- Houses the bearings at each of the four pivots of a lifting linkage.
- Turns on a Ø12 pin between two cheeks that are 31.5 mm apart.
- Holds two bought flanged bushes, one from each end: Ø14 outside, 11 mm long under a flange 1 mm thick and Ø20.
- At two pivots it is built into a stainless box boom, whose top plate has its underside 12 mm from the pin axis and must join it. At the other two, a Ø13 link shank joins its flank.
- Load: 8.5 kN across the pin, and 379 N m of twist when the user hangs from one side and turns.
- Slow swing through 70°; wiped with disinfectant.
- 400 a year.

The cheeks set the length. Two 1 mm flanges and 0.25 mm of play at each end leave 29 mm. The play keeps the cheeks from pinching the bushes.

Ø24 outside brings the boss up to the boom's top plate for welding, supports the whole Ø20 flange, and leaves a 5 mm wall round the bush. The same piece serves the link, so there is one part for all four pivots.

It is turned from stainless 304 bar, which welds to boom and shank. The Ø14 bore runs straight through, so both seats can be reamed in line after welding has pulled them. A 0.5 mm chamfer at each end leads the bushes in.

The twist is the hard case. With bush centres 18 mm apart it puts 21 kN on each. With half of the 8.5 kN that is up to 25 kN, about 190 MPa on 12 × 11 mm. That calls for PTFE-lined bronze bushes, and for seats right at the ends.

The model, in CadQuery:

```python
"""Pivot boss."""

import cadquery as cq

SHEET = 2
BOOM_END_R = 14
CHEEK_GAP = 31.5
BUSH_D = 14
BUSH_FLANGE = 1
END_PLAY = 0.25
BOSS_D, BOSS_LENGTH = 2 * (BOOM_END_R - SHEET), CHEEK_GAP - 2 * (BUSH_FLANGE + END_PLAY)

result = (
    cq.Workplane("XY")
    .circle(BOSS_D / 2)
    .extrude(BOSS_LENGTH / 2, both=True)
    .faces("<Z or >Z")
    .edges()
    .chamfer(0.3)
    .cut(cq.Workplane("XY").circle(BUSH_D / 2).extrude(BOSS_LENGTH / 2, both=True))
    .faces("<Z or >Z")
    .edges(cq.selectors.RadiusNthSelector(0))
    .chamfer(0.5)
)
```
